- Closes the top of a ball screw unit: holds the screw's upper bearing, a bellows and a cap, and takes the blow of the overrun stop.
- Datum: top face of a 4 mm steel carrier ring, z 0; opening Ø71.5, outside Ø92, four M4 threads on 79 mm. The ring's position is only roughly true to the screw.
- Upper bearing: 20 x 42 x 12, from z 3 to 15.
- Thrust bearing: Ø42 x 11, from z -14 to -3, its fixed washer below; it must be free to float sideways.
- A turning sleeve, Ø25 through the thrust bearing and Ø38 above it, ends at z -21.
- Bellows cuff: Ø70, 8 mm long, under the ring, held by a band clamp.
- Urethane stop tube, Ø54 / Ø30, strikes from below at z -21 with 11 kN.
- Cap: sheet cup, inside Ø88, three radial M4 at z 7.
- Dust and spatter. Yearly need: 800.

All the neighbours are round and share one axis, so this is a turned part. The stop's 11 kN goes from tube to thrust washer through a 7 mm floor. On the washer's ring of about 690 mm² that is 16 MPa. The tube pushes at a mean radius of 21.6 mm and the washer holds at 17.4, so the floor also twists as a ring, under 11,000 x 4.2 / 2π = 7350 N mm. Even without the wall above it, that gives 6 x 7350 / (7² x 13.5 x ln 2) = 96 MPa at its bore. 6061-T6 yields at about 275 MPa, so it is enough.

The carrier ring can't be trusted to centre the screw. The neck is therefore 70 mm in a 71.5 mm opening, and the M4 screws pass 5 mm holes. The seat finds its place on the bearing first and is then screwed down.

One Ø42 bore takes the upper bearing. At its bottom it opens to Ø43 for 12 mm, up to z -2, which lets the fixed washer of the thrust bearing float. For that washer alone 5 mm would do. But the turning washer, from about z -7 to -3, would then run in the Ø42 bore, and catalogues give it up to Ø42 itself, so it could rub. In the Ø43 it has at least 0.5 mm all round. The neck below the ring carries the bellows, with a 3 mm groove for the cuff's bead so that the clamp can't slip off. The Ø87.8 flange above is 16 mm high, and the cap's radial screws have 8 mm of thread in its wall.

CAD program (FreeCAD, mm):

```python
"""Cap seat. The carrier ring's top face, z 0 in the brief, lies at z 607 here (SEAT_Z)."""

import math
import FreeCAD as App
import Part
from FreeCAD import Vector

EDGE = 0.5
PITCH = {4: 0.7}


def circle(r, count, start=0):
    angles = [math.radians(start + 360 * k / count) for k in range(count)]
    return [(r * math.cos(a), r * math.sin(a)) for a in angles]


def box(x0, x1, y0, y1):
    return [(x0, y0), (x1, y0), (x1, y1), (x0, y1)]


def radial(r, z, angles):
    outward = App.Placement(Vector(r, 0, z), App.Rotation(Vector(0, 1, 0), 90))
    return [App.Placement(Vector(), App.Rotation(Vector(0, 0, 1), a)) * outward for a in angles]


def turned(profile):
    """Revolves (radius, height) points about Z."""
    points = [Vector(r, 0, z) for r, z in profile]
    face = Part.Face(Part.makePolygon(points + points[:1]))
    return face.revolve(Vector(0, 0, 0), Vector(0, 0, 1), 360)


def broken(profile, size=EDGE):
    """A counter-clockwise turned profile with its square outside corners chamfered."""
    out, count = [], len(profile)
    for k, p in enumerate(profile):
        a, b = (Vector(*profile[(k + i) % count], 0) - Vector(*p, 0) for i in (-1, 1))
        a.normalize()
        b.normalize()
        if b.cross(a).z > 0.9:
            out += [(p[0] + size * v.x, p[1] + size * v.y) for v in (a, b)]
        else:
            out.append(p)
    return out


def blind_tap(d, depth, spare=3):
    r, mouth = d / 2, 1
    core, deep = r - PITCH[d] / 2, depth + spare * PITCH[d]
    return turned([(0, mouth), (r, mouth), (r, -depth), (core, -depth), (core, -deep),
                   (0, -deep - core * math.tan(math.radians(20)))])


CUFF_D, CUFF_L = 70, 8  # seats of the bellows
CUFF_GROOVE_W, CUFF_GROOVE_R = 3, CUFF_D / 2 - 0.8  # a band clamp holds each cuff's bead in a groove
SCREW_END = 586
SPINE_T = 4
SPINE_TAB = 603
STOP_TUBE = (30, 54)
STOP_BEARING_Z, TOP_BEARING_D = SCREW_END + 7, 42
STOP_BEARING_OD = 42  # outside diameter of the housing washer
CAP_R = 46
CAP_T = 2
CAP_SCREWS = (-90, 30, 150)
SEAT_BOLTS = circle(39.5, 4, 45)


def cuff_groove(start):
    """The groove in the middle of a bellows' seat, from its lower to its upper side."""
    return start + (CUFF_L - CUFF_GROOVE_W) / 2, start + (CUFF_L + CUFF_GROOVE_W) / 2


SEAT_Z, SEAT_TOP, SEAT_R, CAP_SCREW_Z = SPINE_TAB + SPINE_T, 623, CAP_R - CAP_T - 0.1, 614
CAP_SEAT = broken([(13.5, SCREW_END), (STOP_TUBE[1] / 2, SCREW_END), (STOP_TUBE[1] / 2, SPINE_TAB - CUFF_L), (CUFF_D / 2, SPINE_TAB - CUFF_L), (CUFF_D / 2, SEAT_Z), (SEAT_R, SEAT_Z), (SEAT_R, SEAT_TOP),
                   (TOP_BEARING_D / 2, SEAT_TOP), (TOP_BEARING_D / 2, STOP_BEARING_Z), (13.5, STOP_BEARING_Z)])
STOP_BEARING_ROOM, STOP_BEARING_ROOM_H = STOP_BEARING_OD + 1, 12  # the thrust bearing's fixed washer floats sideways, and its turning washer runs clear

seat = turned(CAP_SEAT)
seat = seat.cut(Part.makeCylinder(STOP_BEARING_ROOM / 2, STOP_BEARING_ROOM_H, Vector(0, 0, STOP_BEARING_Z)))
seat = seat.cut(turned(box(CUFF_GROOVE_R, CUFF_D / 2 + 1, *cuff_groove(SPINE_TAB - CUFF_L))))

bolts = [Part.makeCylinder(5 / 2, SEAT_TOP - SEAT_Z + 1.5, Vector(x, y, SEAT_Z - 0.5)) for x, y in SEAT_BOLTS]
tap = blind_tap(4, 8)
cap = [tap.transformed(place.toMatrix()) for place in radial(SEAT_R, CAP_SCREW_Z, CAP_SCREWS)]
for hole in bolts + cap:
    seat = seat.cut(hole)

result = seat.removeSplitter()
Part.show(result)
```
